- Collects crumbs under a toaster's wire belt, and closes the front opening below the belt against fingers. Staff empty it daily, without tools.
- Datum: y from the toaster's front, z from the counter.
- It slides on a deck at z 223, between walls 188 mm apart, and meets a stop at y 326.
- A keeper on each wall, at y 45 to 75, has its underside at z 232 and must hold the tray down.
- Belt: lower run at z 244 when tight, sagging when hot. Its front wheels reach forward to y 8.5 at the end of their adjustment.
- The opening to close runs from the deck up to about z 294, where bread passes above. Nothing may stand ahead of y 0.
- Hot, with grease and crumbs; washed often.
- 3,000 a year; no press tools for this part.

One folded piece can be both tray and guard, so taking it out also opens the front for cleaning. It is 1 mm stainless 304, cut flat and bent on a press brake.

The floor is 187 mm wide and leaves 0.5 mm at each wall. Rims 8 mm high on three sides hold the crumbs, except at the front corners. They pass 1 mm under the keepers and leave 13 mm for the belt to sag. The rear rim meets the stop at y 326.

The full-width floor and its side rims start at y 8, 1 mm behind the guard's lips and still ahead of the belt's wheels. The floor ahead of them is only 175 mm wide, with open sides; if it reached back to y 20, crumbs would fall off it onto the counter. A gap of under 3 mm is left at each front corner, and fine crumbs can still fall through it.

The front turns up to z 294. It is 180 mm wide, and its three free edges fold inward by 7 mm. This stiffens the guard, gives the hand a smooth edge to pull, and still ends 1.5 mm ahead of the wheels.

The guard has 33 slots in five rows. They are 3.6 mm high, too narrow for a finger.

CAD program (CadQuery, mm):

```python
"""Crumb tray."""

import cadquery as cq

T, R = 1, 1.5
B = R + T  # from a square corner to the start of its bend
LIP = 10
MOUTH = 94
DECK_Z = 223
KNEE_Z = 294
RIM_Y = 8  # the full-width floor and its side rims start 1 behind the guard's lips
TRAY_END = 326
TRAY_HALF, TRAY_PLAY, TRAY_RIM = 90, 0.5, 8  # the rim passes under the hot, slack belt
GUARD_SLOT, GUARD_PITCH, GUARD_Z = (13.5, 3.6), (20, 8.5), 259.5


def angle(plane, a, b):
    """A bent L section, its outer corner at the origin and its legs along x and y."""
    return (
        cq.Workplane(plane)
        .moveTo(a, 0)
        .lineTo(B, 0)
        .tangentArcPoint((-B, B))
        .lineTo(0, b)
        .lineTo(T, b)
        .lineTo(T, B)
        .tangentArcPoint((R, -R))
        .lineTo(a, T)
        .close()
    )


def channel(plane, half, rim):
    """A bent U section, centred on the origin and open toward y."""
    return (
        cq.Workplane(plane)
        .moveTo(half - B, 0)
        .lineTo(B - half, 0)
        .tangentArcPoint((-B, B))
        .lineTo(-half, rim)
        .lineTo(T - half, rim)
        .lineTo(T - half, B)
        .tangentArcPoint((R, -R))
        .lineTo(half - B, T)
        .tangentArcPoint((R, R))
        .lineTo(half - T, rim)
        .lineTo(half, rim)
        .lineTo(half, B)
        .tangentArcPoint((-B, -B))
        .close()
    )


x, high = TRAY_HALF - B, KNEE_Z - DECK_Z - 2 * B
half = MOUTH - TRAY_PLAY

# floor with its side rims, then the end rim
floor = channel(cq.Plane.named("XZ", (0, RIM_Y, DECK_Z)), half, TRAY_RIM).extrude(-(TRAY_END - B - RIM_Y))
end_plane = cq.Plane(origin=(0, TRAY_END, DECK_Z), xDir=(0, -1, 0), normal=(-1, 0, 0))
end_rim = angle(end_plane, TRAY_END - RIM_Y, TRAY_RIM).extrude(half - B, both=True)

# guard, bent up from the front of the floor, with lips on its sides and top
front = angle(cq.Plane.named("YZ", (0, 0, DECK_Z)), RIM_Y, high + B).extrude(x, both=True)
sides = channel(cq.Plane.named("XY", (0, 0, DECK_Z + B)), TRAY_HALF, LIP - 3).extrude(high)
top_plane = cq.Plane(origin=(0, 0, KNEE_Z), xDir=(0, 1, 0), normal=(-1, 0, 0))
top = angle(top_plane, LIP - 3, high + B).extrude(x, both=True)

slots = [
    ((i - (6 - j % 2) / 2) * GUARD_PITCH[0], (j - 2) * GUARD_PITCH[1])
    for j in range(5)
    for i in range(7 - j % 2)
]
vents = cq.Workplane("XZ", origin=(0, 0, GUARD_Z)).pushPoints(slots).slot2D(*GUARD_SLOT).extrude(-T)

result = floor.union(end_rim).union(front).union(sides).union(top).cut(vents)
```
